This block supports the free end of an M6 lead screw in a small positioning stage, and also carries the axis's home switch and end buffer; two per instrument make 300 a year. Measured from the screw's axis and the block's inner face, the mounting plane lies 22 mm below, with M3 threads at ±10 mm, 13 mm outward, and 3 mm dowels, which stand 4.5 mm proud, at ±10 mm, 4.5 mm outward. The screw brings a 4 × 9 × 4 mm bearing whose near side sits 3 mm outward and must be free to move as the screw warms; the switch needs a seat 7.5 mm above the axis with M2 threads at ±9.5 mm, 4.5 mm outward, and the rubber buffer, 11 mm across with a 7 mm hole, is glued to the inner face and may be pushed outward with 85 N.

An 85 N push at 22 mm height tries to tip the block outward, so its foot runs on to 16.5 mm while the upright wall is only 9 mm thick. The two screws, 3.5 mm inside the foot's outer edge, then take 85 × 22/3.5/2 = 267 N each, which is easy for M3.

Milled 6061 gives a true bearing seat without a casting tool. The 9 mm seat is bored from the outer end to a 2 mm shoulder, which leaves the bearing 1 mm free inward. The program draws it at the bearing's own size; it must be finished to H7, 9.000 to 9.015 mm, so that the bearing slides. A 7 mm hole passes the screw and matches the buffer.

The body is 28 mm wide, enough for the switch's screws. The foot is 6 mm thick, with 3.4 mm screw holes. Its dowel holes are reamed 0.02 mm over size, so the block drops onto its pins and lifts off again.

CAD program (CadQuery, mm):

```python
"""End block. The origin lies on the screw's axis at the inner face; +z runs outward along the screw
and +y up from the mounting plane."""

import cadquery as cq

PITCH = {2: 0.4, 2.5: 0.45, 3: 0.5, 4: 0.7, 5: 0.8, 6: 1}
CLEAR = {2: 2.4, 2.5: 2.9, 3: 3.4, 4: 4.5, 5: 5.5}
SLIP = 0.02
LEAD_IN = 0.3
AXIS_H = 22
FOOT_T = 6
BEARING_D = 9
SHOULDER_HOLE = 7
NUT_BLOCK_HALF = 14
NUT_BLOCK_TOP = 7.5
END_WALL = 9
END_L = 16.5
END_SHOULDER = 2
END_SCREWS, END_DOWELS = [(-10, 13), (10, 13)], [(-10, 4.5), (10, 4.5)]
SWITCH_HOLES, SWITCH_Z = (-9.5, 9.5), 4.5

bearing_face = cq.Workplane("XY", origin=(0, 0, END_WALL))
top_face = cq.Workplane("ZX", origin=(0, NUT_BLOCK_TOP, 0))
mounting_face = cq.Workplane("XZ", origin=(0, -AXIS_H, 0))

# L-shaped body: upright wall and foot
part = (
    cq.Workplane("YZ")
    .polyline(
        [
            (-AXIS_H, 0),
            (NUT_BLOCK_TOP, 0),
            (NUT_BLOCK_TOP, END_WALL),
            (FOOT_T - AXIS_H, END_WALL),
            (FOOT_T - AXIS_H, END_L),
            (-AXIS_H, END_L),
        ]
    )
    .close()
    .extrude(NUT_BLOCK_HALF, both=True)
)

# Bearing seat with its shoulder
part = (
    part.copyWorkplane(bearing_face)
    .pushPoints([(0, 0)])
    .cboreHole(SHOULDER_HOLE, BEARING_D, END_WALL - END_SHOULDER, END_WALL)
    .edges("%CIRCLE")
    .edges(">Z")
    .chamfer(LEAD_IN)
)

# A thread whose core hole goes three pitches deeper.
part = (
    part.copyWorkplane(top_face)
    .pushPoints([(SWITCH_Z, x) for x in SWITCH_HOLES])
    .cboreHole(2 - PITCH[2], 2, 4, 4 + 3 * PITCH[2])
)

# Dowel holes with a lead-in
part = (
    part.copyWorkplane(mounting_face)
    .pushPoints(END_DOWELS)
    .hole(3 + SLIP, 6)
    .faces("<Y")
    .edges("%CIRCLE")
    .chamfer(LEAD_IN)
)

# Screw holes through the foot
part = part.copyWorkplane(mounting_face).pushPoints(END_SCREWS).hole(CLEAR[3], FOOT_T)

result = part
```
